A wall is needed that halves a robot's goods cabin for two guests and that staff can pull out by hand, without tools, when something large travels.

Measure back from the cabin's mouth and up from its bare floor there, on which a drip tray 3 thick lies. The cabin is 385 deep and 300 high at the mouth, and its ceiling falls by 0.6° toward the back. On the centre line the tray has a ridge, 26 high at the mouth and rising by 0.6° toward the back, with two rails on top, 3.6 apart and 4 high. Above it the ceiling has a groove 3 deep, 12 wide at the mouth and narrowing to 4.4 at its end, 363 back.

One UV-C lamp at height 228 and one camera at about 255, both in the middle of the back wall, must serve both halves. Goods lean on the wall with 20 N in a turn. The closed doors keep it from sliding out. Each robot has two cabins, so 6,000 a year.

It slides like a drawer divider, so it is a flat plate, 3 mm thick, that fits between the rails with 0.6 to spare. The top edge follows the falling ceiling, 0.8 mm under the groove's top, so it is held above and below once it is in. Pulled forward by about 100 mm, it drops clear of the groove.

At the mouth the groove is four times as wide as the plate. Two small fins near the front top corner bring the width there to 10.6 and centre it.

The upper rear corner is cut away on a slant, from 204 high at the back edge to the top edge 298 mm behind the mouth. Lamp and camera then look past it into both halves. A 28 mm hole near the front edge takes a finger.

I mould it flat in ASA, because it stands in UV-C light after every trip and ABS would embrittle sooner. All corners are rounded for hands and goods.

CAD program (CadQuery, mm):

```python
"""Partition. Slides on the tray's ridge and in the ceiling's groove; its top corner is cut away for the lamp and the camera.

The cabin's mouth is at y = -228, and y runs toward the back; z = 0 is the bare floor at the mouth, and x = 0 the centre line.
"""

import math
import cadquery as cq

DRAFT = 0.6
CABIN_D = 385
CABIN_H = 300
CABIN_FRONT = -228
CABIN_BACK = CABIN_FRONT + CABIN_D
UV_Z = 228
GROOVE_W = 12
GROOVE_DEPTH = 3
DRIP_RIM = 26
PARTITION_T = 3


def tan(degrees):
    return math.tan(math.radians(degrees))


def liner_taper(y):
    return (y - CABIN_FRONT) * tan(DRAFT)


front, rear = CABIN_FRONT + 2, CABIN_BACK - 2
low = [(y, liner_taper(y) + DRIP_RIM, 5) for y in (front, rear)]
high = [(y, CABIN_H + GROOVE_DEPTH - 0.8 - liner_taper(y)) for y in (70, front)]
corners = [*low, (rear, UV_Z - 24, 8), (*high[0], 8), (*high[1], 5)]

partition = (
    cq.Workplane("YZ")
    .polyline([(y, z) for y, z, radius in corners])
    .close()
    .extrude(PARTITION_T / 2, both=True)
)
for y, z, radius in corners:
    partition = partition.edges(cq.selectors.NearestToPointSelector((0, y, z))).fillet(radius)

hole = cq.Workplane("YZ").center(front + 32, CABIN_H / 2).circle(28 / 2).extrude(4, both=True)

# fins that centre it where the groove is wide
fins = (
    cq.Workplane("YZ")
    .center(front + 18, high[1][1] - 1.6)
    .slot2D(16, 2)
    .extrude(GROOVE_W / 2 - 0.7, both=True, taper=1)
)

result = partition.cut(hole).union(fins)
```
